A lunar rover's solar panel has a frame of two upright spars joined by four cross members. Design the cross member; eight are needed a year.

- Spars: aluminium square tube, 20 mm across, 532 mm apart between centres. The members are welded between them.
- A 1 mm aluminium sheet is bonded to the front of spars and members, so these faces must be flush.
- The modules' lead runs down the panel, through the members. It crosses them 6 mm to one side of the panel's middle and 12 mm behind the sheet, in a 7 mm conduit at the lowest member and in 7.1 mm rubber bushes at the two middle ones.
- All four members should be the same piece.
- Load: about 20 N each on Earth when the panel lies flat.

The member is sawn from the kind of tube that suits the spars: 6061, 20 mm square with a 2 mm wall. Equal depth puts the front faces in one plane for the sheet, and equal walls weld evenly. Strength hardly matters: 20 N spread over the span gives 20 × 512 / 8 / 787 = 1.6 MPa.

Its length is 532 - 20 = 512 mm, cut square, so it fits between the spars without notching.

One 7.1 mm hole goes through both walls for the lead. It is 250 mm from one end, which is 6 mm off the middle, and 2 mm behind the tube's centre line, which makes the 12 mm from the sheet. The conduit and the bushes both fit this size. The top member has the hole too, though nothing passes there: one piece then serves all four places, with one saw stop and one drilling jig.

CAD program (CadQuery, mm):

```python
"""Panel rib, the cross member. z runs along it from one end, on the tube's centre line; x points back, away from the sheet."""

import cadquery as cq

SPAR_X, SPAR, SPAR_WALL = 266, 20, 2
RIB_WAY, RIB_WAY_AT = 7.1, -2  # for the modules' lead
CONDUIT_X = -6

length = 2 * SPAR_X - SPAR
ways = [SPAR_X - SPAR / 2 + CONDUIT_X]

tube = (
    cq.Workplane("XY")
    .rect(SPAR, SPAR)
    .rect(SPAR - 2 * SPAR_WALL, SPAR - 2 * SPAR_WALL)
    .extrude(length)
)
bores = (
    cq.Workplane("XZ")
    .pushPoints([(-RIB_WAY_AT, z) for z in ways])
    .circle(RIB_WAY / 2)
    .extrude(SPAR, both=True)
)

result = tube.cut(bores)
```
